- Two of these carry the bottom shelf of a grill cart, one at the front and one at the rear.
- Each is fixed to two legs, 50 mm wide, with centres 548 mm apart. Each leg has two M5 rivet nuts, one above the other, 19 mm apart; their heads stand 0.8 mm proud.
- Seven flat tubes, 30 mm wide and 10 mm high, run from rail to rail at a pitch of 81 mm. Their ends are square and are welded on.
- The shelf holds 100 N, which may all stand close to one rail.
- The rail must not stick out past the legs' outer sides, 598 mm apart.
- Outdoors, under falling ash and rain. 60,000 a year.

The worst case is 100 N at mid-span: 100 × 548 / 4 = 13,700 N·mm. A channel of 1 mm DC01, 40 mm high with 12 mm flanges, has a section modulus of about 685 mm³, so the stress is 20 MPa. The height is there for the joint as well: two screws 19 mm apart at each leg stop the rail from rolling under its load.

The flanges point inward. The tubes end under the upper flange, which covers their cut ends and gives 10 mm of lap for the welds.

At 574 mm the rail stops 12 mm short of each leg's outer side. The holes are 5.5 mm, which gives the M5 screws some play for welded frames.

The blank is cut in a die and its two flanges are folded on the brake. Powder coat follows after welding.

CAD program (OpenSCAD, mm):

```openscad
// Shelf rail.

$fn = 96;

SHEET = 1;
BEND_R = 1;
M5_HOLE = 5.5;
W = 600;
LEG_W = 50;
LEG_X = W / 2 - SHEET - LEG_W / 2;
LOW_H = 40;
LOW_L = 574;
LOW_FLANGE = 12;
LOW_SCREW_PITCH = 19;

eps = 0.01;

// A rectangle from bottom to top, its two upper corners rounded.
module bend_profile(width, bottom, top, r) {
    hull() {
        translate([-width / 2, bottom])
            square([width, top - r - bottom]);
        for (side = [-1, 1])
            translate([side * (width / 2 - r), top - r])
                circle(r = r);
    }
}

// Its web's outer face lies on z = 0 and its flanges run to -z.
module channel(height, flange, length, t = SHEET) {
    rotate([90, 0, 90])
        linear_extrude(height = length, center = true)
            difference() {
                bend_profile(height, -flange, 0, BEND_R + t);
                bend_profile(height - 2 * t, -flange - eps, -t, BEND_R);
            }
}

difference() {
    channel(LOW_H, LOW_FLANGE, LOW_L);
    for (x = [-LEG_X, LEG_X], y = [-LOW_SCREW_PITCH / 2, LOW_SCREW_PITCH / 2])
        translate([x, y, -SHEET - eps])
            cylinder(d = M5_HOLE, h = SHEET + 2 * eps);
}
```
